I need the bar that carries force from a crank at a robot's hip to a lever at its knee, 405 mm away, pin to pin. It pushes and pulls inside the thigh.

At each end it swings on a 20 mm hardened pin in a needle bearing of 26 mm outside and 16 mm length. Both ends lie in forks 18 mm wide, with a 0.5 mm shim on each side of the bar. Round each pin you have a 19 mm radius. Along the shaft, stay within 8.5 mm of the centre line in the swing plane, because the folded shin comes that close.

A running step puts 6.3 kN on it, and the motor's driver stops at 12 kN. It swings with the leg, so grams count. We build 40 a year.

Buckling at 12 kN over 405 mm decides the section, and weight decides the material: 7075, milled from plate in two set-ups.

The forks leave 17 mm between the shims, so the bar is 16.5 mm thick. In the swing plane it is 16 mm wide, inside the 8.5 mm limit on each side. A flute 8.5 mm wide and 5 mm deep in both faces takes metal from near the middle, where it adds little in that plane. What remains has 5,120 mm⁴. With pinned ends it buckles at π² x 71,000 x 5,120 / 405² = 22 kN, 1.8 times the driver's limit. Across that plane 3,000 mm⁴ remain, but there the forks keep the ends from tilting.

The eyes have an 18 mm radius round 26 mm bores, so 5 mm of wall stands on each side of the bearing: 12,000 / (2 x 5 x 16.5) = 73 MPa. The flutes stop 32 mm short of the pins, so the eyes stay solid.

CAD program (build123d, mm):

```python
"""Knee link. It buckles at 22 kN. The driver keeps its force under 12 kN, which leaves the knee its peak torque from 21 to 119 degrees.
A running step puts 6.3 kN on its needle bearings, a third of their static rating."""

import math
from build123d import *

CUT = Mode.SUBTRACT
UPWARD = (Align.CENTER, Align.CENTER, Align.MIN)
LEAD = 0.5  # lead-in chamfer
THIGH = 405


def frame(origin, z, x=None):
    return Location(Plane(origin, x_dir=x or ((1, 0, 0) if z[0] == 0 else (0, 0, 1)), z_dir=z))


PY = (0, 1, 0)
KNEE_PIN = 20
KNEE_NEEDLES = (KNEE_PIN, 26, 16)
LINK_T = 16.5
LINK_W = 16
LINK_EYE = 18
LINK_FLUTE = (THIGH - 64, 8.5, 5)  # in both faces: length, width, depth


def side(y):
    """Sketch in x and z at this y; it extrudes toward -y."""
    return Plane.XZ.offset(-y)


def closed_face(runs):
    """A face from corners, each one point, two (a chamfer) or three (an arc), joined by straight lines."""
    edges = []
    for run, following in zip(runs, runs[1:] + runs[:1]):
        if len(run) > 1:
            edges.append(Edge.make_three_point_arc(*run) if len(run) == 3 else Edge.make_line(*run))
        if (following[0] - run[-1]).length > 1e-6:
            edges.append(Edge.make_line(run[-1], following[0]))
    face = Face(Wire(edges))
    return face if face.normal_at().Z > 0 else -face


def belt(*rolls, mode=Mode.ADD):
    """The outline of a belt that runs anticlockwise round circles (u, v, radius); a negative radius presses it in."""
    headings = []
    for (u0, v0, r0), (u1, v1, r1) in zip(rolls, rolls[1:] + rolls[:1]):
        headings.append(math.atan2(v1 - v0, u1 - u0) - math.asin((r1 - r0) / math.hypot(u1 - u0, v1 - v0)))
    runs = []
    for k, (u, v, r) in enumerate(rolls):
        start = headings[k - 1]
        turn = (headings[k] - start) % math.tau - (math.tau if r < 0 else 0)
        runs.append([Vector(u + r * math.sin(start + turn * t), v - r * math.cos(start + turn * t)) for t in (0, 0.5, 1)])
    add(closed_face(runs), mode=mode)


def post(places, diameter, z0, z1, mode=Mode.ADD):
    """A round boss, or with CUT a hole, from z0 to z1 along each place's z."""
    with Locations(*(place * Pos(0, 0, min(z0, z1)) for place in (places if isinstance(places, (list, tuple)) else [places]))):
        Cylinder(diameter / 2, abs(z1 - z0), align=UPWARD, mode=mode)


def bore(place, diameter, mouth, bottom, lead=LEAD):
    """A seat with a lead-in at its mouth."""
    post(place, diameter, mouth, bottom, CUT)
    with Locations(place * Pos(0, 0, mouth) * Rot(180 if bottom < mouth else 0, 0, 0)):
        Cone(diameter / 2 + lead, diameter / 2, lead, align=UPWARD, mode=CUT)


with BuildPart() as link:
    with BuildSketch(side(LINK_T / 2)):
        waist = LINK_W / 2 + 30
        belt((0, 0, LINK_EYE), (-waist, -32, -30), (-waist, 32 - THIGH, -30), (0, -THIGH, LINK_EYE), (waist, 32 - THIGH, -30), (waist, -32, -30))
    extrude(amount=LINK_T)
    length, width, depth = LINK_FLUTE
    for sign in (-1, 1):
        with BuildSketch(side(sign * LINK_T / 2)):
            with Locations((0, -THIGH / 2)):
                SlotOverall(length, width, rotation=90)
        extrude(amount=sign * depth, mode=CUT)
    for z in (0, -THIGH):
        bore(frame((0, 0, z), PY), KNEE_NEEDLES[1], LINK_T / 2, -LINK_T / 2)

result = link.part
```
